- One of two side walls between the base and the deck of a dispensing robot.
- Datum: the wall's centre; y along it, z up.
- Base and deck: plates 220 mm long in y, each with a groove 12.1 mm wide. The groove floors are 150 mm apart. M6 screws come through the floors at y = -90, 0 and 90 and reach 9.5 mm into the wall.
- Load on one wall: up to two thirds of a 2.7 kN crash along y at the deck, plus about 10 kg.
- A fitter must reach bolts between the walls from the side.
- Mass counts, because the whole robot is lifted by hand.
- 40 a year; indoor use.

The grooves settle the thickness at 12 mm and the height at 150 mm. What remains is how much to cut away. A window of 160 x 90 mm lets a hand in and saves nearly half a kilogram. It leaves a 30 mm band all round.

In a crash the two bands beside the window bend like the legs of a frame: 900 N each over 90 mm gives 41 N m, and 40,500 / (12 x 30² / 6) = 23 MPa. That is low for 6061-T6.

The wall is milled from plate, with both seating edges and the window in one set-up so that the edges are parallel. The 10 mm corner radii suit a stout cutter. Each long edge has three M6 threads, 12 mm deep, which end well inside the band.

The model, in build123d:

```python
"""Wall."""

from dataclasses import dataclass, replace
from build123d import *

WAYS = {"+X": (1, 0, 0), "-X": (-1, 0, 0), "+Y": (0, 1, 0), "-Y": (0, -1, 0), "+Z": (0, 0, 1), "-Z": (0, 0, -1)}
PITCH = {2: 0.4, 2.5: 0.45, 3: 0.5, 4: 0.7, 5: 0.8, 6: 1}
CLEARANCE = {2: 2.4, 2.5: 2.9, 3: 3.4, 4: 4.5, 5: 5.5, 6: 6.6}  # ISO 273, medium
COUNTERBORE = {3: 5.8, 4: 8, 5: 9.5, 6: 11}
SUNK_HEAD = 2.24  # ISO 10642: head over thread
DRILL_POINT = 0.3  # length of a 118 degree point over its diameter
HERE = Location()


@dataclass(frozen=True)
class Holes:
    """Like holes, entered from the face that looks along side. size is the screw or pin that they are for."""
    side: str
    at: list
    size: float
    depth: float
    kind: str = "clear"  # clear, drill, ream or tap
    through: bool = True
    recess: float = 0  # depth of the counterbore
    sunk: bool = False
    fine: float = 0  # pitch, if not coarse

    @property
    def d(self):
        return CLEARANCE[self.size] if self.kind == "clear" else self.size

    @property
    def pitch(self):
        return self.fine or PITCH[self.size]

    @property
    def drill(self):
        if self.kind == "tap":
            return round((self.size - self.pitch) * 20) / 20
        return round(self.d - 0.2, 1) if self.kind == "ream" else self.d

    @property
    def drill_depth(self):
        return self.depth + (1.6 * self.pitch if self.kind == "tap" else 0.6 if self.kind == "ream" else 0)

    def frames(self, below=0):
        return [Location(Plane(p, z_dir=WAYS[self.side])) * Pos(0, 0, -below) for p in self.at]

    def seats(self):
        return self.frames(self.recess)

    def reversed(self):
        return replace(self, side={"+": "-", "-": "+"}[self.side[0]] + self.side[1])


def beneath(holes, upper, lower, depth, through=False):
    """The threads in the piece at lower that meet the clearance holes of the piece at upper."""
    frames = [lower.inverse() * upper * f for f in holes.frames(holes.depth)]
    side = max(WAYS, key=lambda name: frames[0].z_axis.direction.dot(Vector(WAYS[name])))
    return Holes(side, [tuple(round(v, 3) for v in f.position) for f in frames], holes.size, depth, "tap", through)


def grid(xs, ys, zs):
    return [(x, y, z) for x in xs for y in ys for z in zs]


def apart(span, middle=0):
    return middle - span / 2, middle + span / 2


DEPTH = 220
PLATE = 15
GROOVE = 2  # depth of the grooves that locate the walls; a wall is pushed against one flank as it is screwed down
WALL, WALL_HEIGHT, WALL_SPAN = 12, 150, 108
WALL_WINDOW = (160, 90, 10)
PEDESTAL_X = 13
DECK = 2 * PLATE + WALL_HEIGHT - 2 * GROOVE
WALL_SCREW_Y = (-90, 0, 90)
TOP_AT = Pos(PEDESTAL_X, 0, DECK - PLATE)
WALLS_AT = [Pos(x, 0, PLATE - GROOVE + WALL_HEIGHT / 2) for x in apart(WALL_SPAN, PEDESTAL_X)]
BASE_SCREWS = Holes("-Z", grid(apart(WALL_SPAN, PEDESTAL_X), WALL_SCREW_Y, [0]), 6, PLATE - GROOVE, recess=6.5)
TOP_SCREWS = Holes("+Z", grid(apart(WALL_SPAN), WALL_SCREW_Y, [PLATE]), 6, PLATE - GROOVE, recess=6.5)
WALL_THREADS = [beneath(replace(h, at=h.at[:3]), at, WALLS_AT[0], 12) for h, at in ((BASE_SCREWS, HERE), (TOP_SCREWS, TOP_AT))]
HANGING = (Align.CENTER, Align.CENTER, Align.MAX)
CUT = Mode.SUBTRACT


def cut_holes(*tables):
    for h in tables:
        with Locations(*h.frames()):
            Cylinder(h.d / 2, h.depth, align=HANGING, mode=CUT)
            if h.recess:
                Cylinder(COUNTERBORE[h.size] / 2, h.recess, align=HANGING, mode=CUT)
            if h.sunk:
                Cone(0, SUNK_HEAD * h.size / 2, SUNK_HEAD * h.size / 2, align=HANGING, mode=CUT)
            if not h.through:
                Cylinder(h.drill / 2, h.drill_depth, align=HANGING, mode=CUT)
                with Locations((0, 0, -h.drill_depth)):
                    Cone(0, h.drill / 2, DRILL_POINT * h.drill, align=HANGING, mode=CUT)


def panel(plane, xs, ys, corner=0):
    """A rectangle with chamfered corners."""
    with BuildSketch(plane) as sketch:
        with Locations((xs[0], ys[0])):
            Rectangle(xs[1] - xs[0], ys[1] - ys[0], align=Align.MIN)
        if corner:
            chamfer(sketch.vertices(), corner)
    return sketch.sketch


def window(plane, size, centre=(0, 0)):
    with BuildSketch(plane) as sketch:
        with Locations(centre):
            RectangleRounded(*size)
    return sketch.sketch


def wall_outline():
    return panel(Plane.YZ, apart(DEPTH), apart(WALL_HEIGHT))


with BuildPart() as wall:
    extrude(wall_outline(), WALL / 2, both=True)
    extrude(window(Plane.YZ, WALL_WINDOW), WALL, both=True, mode=CUT)
    cut_holes(*WALL_THREADS)

result = wall.part
```
